- The tilting head of a robot's wrist: it carries the tool's reducer and encloses two greased mitre gears.
- Datum: wrist centre, x toward the tool, y along the tilt axis, mm.
- Tilt reducer's output: face at y 63, 80 across; M8 at seven of eight places on a 40 circle, a 5 dowel at the eighth. Its screws go in from inside the head. Its case, 113 across, is fixed to the fork and ends at y 70.
- Trunnion: face at y −67, spigot 56, six M5 on a 68 circle.
- Tool reducer: face at x 85, pilot 68, eight M4 on a 96 circle.
- Mitre gears: 43 across, backs 37 from the datum on +x and −y.
- Fork: 144 wide. Its root is a blunt wedge, 95 behind the datum at z 0; its flanks would meet 92 behind the datum, and fall back from there 0.7 mm for each mm up or down.
- Tilt: 130° each way.
- Zero gauge: bridges head and fork; one pin enters a 4 hole in the barrel's rim, at y 58 on the −z side.
- Loads: 280 N·m peak about y, 127 about x; 35 kg held 374 away.
- Splash outside. 400 a year.

Three round joints on two crossing axes, with a sealed gear room between them, suit one hollow casting. A356 keeps it light, and one core makes the room.

The shape is a barrel of 72 radius across the fork and a nose of 65 radius toward the tool. The sides are faced at y ±67, which leaves 5 mm to each cheek and 3 mm to the tilt reducer's case. The barrel's wall is about 11 mm and the nose's 9.

On the output side, 15 mm of metal stays under the M8 heads, whose seats are spot-faced from inside. Seven screws at 15 kN hold 7 × 15,000 N × 0.15 × 0.020 m = 315 N·m by friction, above the 280 peak; the dowel only places the head. The other side wall is 22 mm thick, enough for the M5 threads.

The nose's bore seats the reducer's pilot over 19 mm. Two M10 × 1 plugs in the rim let old grease out as new goes in.

The part in CadQuery (millimetres):

```python
"""Tilt body."""

import math
import cadquery as cq

STOCK = 3
LEAD_IN = 0.5
TIGHT = 0.02
PITCH = {3: 0.5, 4: 0.7, 5: 0.8, 6: 1, 8: 1.25, 10: 1.5, 12: 1.75}
CLEARANCE = {3: 3.4, 4: 4.5, 5: 5.5, 6: 6.6, 8: 9, 10: 11, 12: 13.5}
HEAD = {3: 5.5, 4: 7, 5: 8.5, 6: 10, 8: 13, 10: 16, 12: 18}
ZERO_MARK = 4
# Bolt circles are (pcd, count)
J5_OUTPUT, J5_OUTPUT_Z = 80, -27
J5_BOLTS, J5_SCREW, J5_DOWEL = (40, 8), 8, 5
J6_PILOT = 68
J6_CASE, J6_CASE_SCREW = (96, 8), 4
J5_FACE_Y = 90
TILT_R = 72
TILT_SIDE = 67
NOSE_R = 65
NOSE_X = 85
TRUNNION_SPIGOT = 56
TRUNNION_BOLTS, TRUNNION_SCREW = (68, 6), 5


def near(y):
    return cq.Plane((0, y, 0), (1, 0, 0), (0, -1, 0))


def far(y):
    return cq.Plane((0, y, 0), (1, 0, 0), (0, 1, 0))


def front(x):
    return cq.Plane((x, 0, 0), (0, 1, 0), (1, 0, 0))


def radial(y, r, degrees):
    """The plane that touches a cylinder about the Y axis."""
    x, z = polar(r, -degrees)
    return cq.Plane((x, y, z), (0, 1, 0), (x, 0, z))


def polar(r, degrees):
    return r * math.cos(math.radians(degrees)), r * math.sin(math.radians(degrees))


def circle_of(pcd, count, start=0):
    return [polar(pcd / 2, start + 360 * k / count) for k in range(count)]


def case_points(pcd, count):
    return circle_of(pcd, count, 180 / count)


def output_points(pcd, count):
    """An output's bolt circle less its first place, which the dowel takes."""
    return circle_of(pcd, count)[1:]


def turned(section, at):
    """Revolves a section of (radius, z) about the plane's normal."""
    plane = cq.Plane(at.origin, at.xDir, at.yDir * -1)
    return cq.Workplane(plane).polyline(section).close().revolve(360, (0, 0, 0), (0, 1, 0))


CLEAR, DRILL_POINT = 9, 0.3  # machining reaches CLEAR above a face; a drill's point is 0.3 d long


def stepped_holes(at, points, d, depth, pilot, pilot_depth):
    """Holes of diameter d that end in the narrower drilled hole."""
    section = [
        (0, STOCK),
        (d / 2, STOCK),
        (d / 2, -depth),
        (pilot / 2, -depth),
        (pilot / 2, -pilot_depth),
        (0, -pilot_depth - DRILL_POINT * pilot),
    ]
    hole = turned(section, cq.Plane.XY()).val()
    return cq.Workplane(at).pushPoints(points).eachpoint(lambda loc: hole.moved(loc), True)


def tapped(at, points, m, depth, pitch=0):
    pitch = pitch or PITCH[m]
    return stepped_holes(at, points, m, depth, round(m - pitch + 0.001, 1), depth + 2 * pitch)


def reamed(at, points, d, depth):
    return stepped_holes(at, points, d, depth, round(d - 0.2, 1), depth + 0.5)


def drain(at, depth):
    """For a taper plug DIN 906 M10 x 1, which needs no spot face."""
    return tapped(at, [(0, 0)], 10, depth, 1)


def seat(at, face_d, d, depth):
    """A faced side with a fitted bore and its lead-in."""
    return turned(
        [
            (0, CLEAR),
            (face_d / 2, CLEAR),
            (face_d / 2, 0),
            (d / 2 + LEAD_IN, 0),
            (d / 2, -LEAD_IN),
            (d / 2, -depth),
            (0, -depth),
        ],
        at,
    )


J5_SEAT_Y = J5_FACE_Y + J5_OUTPUT_Z
TILT_WEB = 15  # under the J5 output screws

side = TILT_SIDE + STOCK
barrel = turned([(0, -side), (TILT_R - 3, -side), (TILT_R, 0), (TILT_R - 3, side), (0, side)], far(0))
nose = turned(
    [
        (0, 0),
        (NOSE_R, 0),
        (NOSE_R, NOSE_X + STOCK - 1),
        (J6_PILOT / 2 - 4, NOSE_X + STOCK + 2),
        (0, NOSE_X + STOCK + 2),
    ],
    front(0),
)
body = (
    barrel.union(nose)
    .edges("not (%LINE or %CIRCLE)")
    .fillet(5)
    .edges(cq.selectors.NearestToPointSelector((NOSE_X + STOCK - 1, 0, 0)))
    .fillet(7)
)

# The room for the mitre gears, with its ways out
inner, bore, pilot = J5_SEAT_Y - TILT_WEB - STOCK, TRUNNION_SPIGOT / 2 - STOCK, J6_PILOT / 2 - STOCK
barrel_room = (
    turned(
        [
            (0, inner),
            (TILT_R - 11, inner),
            (TILT_R - 11, -inner),
            (bore, -inner),
            (bore, -TILT_SIDE - STOCK),
            (bore - 2, -TILT_SIDE - 33),
            (0, -TILT_SIDE - 33),
        ],
        far(0),
    )
    .edges(cq.selectors.RadiusNthSelector(-1))
    .fillet(10)
)
nose_room = (
    turned(
        [
            (0, 25),
            (38, 25),
            (NOSE_R - 9, 48),
            (NOSE_R - 9, NOSE_X - 19),
            (pilot, NOSE_X - 19),
            (pilot, NOSE_X + 35),
            (0, NOSE_X + 37),
        ],
        front(0),
    )
    .edges(cq.selectors.RadiusNthSelector(-1))
    .fillet(6)
)
body = body.cut(barrel_room.union(nose_room))

# Output seat, screws and dowel
output_screws = (
    cq.Workplane(far(J5_SEAT_Y))
    .pushPoints(output_points(*J5_BOLTS))
    .circle(CLEARANCE[J5_SCREW] / 2)
    .extrude(-(TILT_WEB + 4))
)
body = (
    body.cut(seat(far(TILT_SIDE), 2 * TILT_R + 2, J5_OUTPUT, TILT_SIDE - J5_SEAT_Y))
    .cut(output_screws)
    .cut(reamed(far(J5_SEAT_Y), circle_of(*J5_BOLTS)[:1], J5_DOWEL - TIGHT, 8))
)

# Trunnion seat and screws
body = body.cut(seat(near(-TILT_SIDE), 2 * TILT_R + 2, TRUNNION_SPIGOT, 24)).cut(
    tapped(near(-TILT_SIDE), case_points(*TRUNNION_BOLTS), TRUNNION_SCREW, 16)
)

# Screw seats
screw_seats = (
    cq.Workplane(near(inner))
    .pushPoints(output_points(*J5_BOLTS))
    .circle((HEAD[J5_SCREW] + 1) / 2)
    .extrude(-STOCK)
)
body = body.cut(screw_seats)

# Reducer seat and case screws
body = body.cut(seat(front(NOSE_X), 2 * NOSE_R + 4, J6_PILOT, 21)).cut(
    tapped(front(NOSE_X), case_points(*J6_CASE), J6_CASE_SCREW, 12)
)

# Grease inlet, grease outlet and zero mark
body = (
    body.cut(drain(radial(28, TILT_R - 1.5, 90), 13))
    .cut(drain(radial(-28, TILT_R - 1.5, 150), 13))
    .cut(reamed(radial(TILT_SIDE - 9, TILT_R - 2.5, 90), [(0, 0)], ZERO_MARK, ZERO_MARK))
)

result = body
```
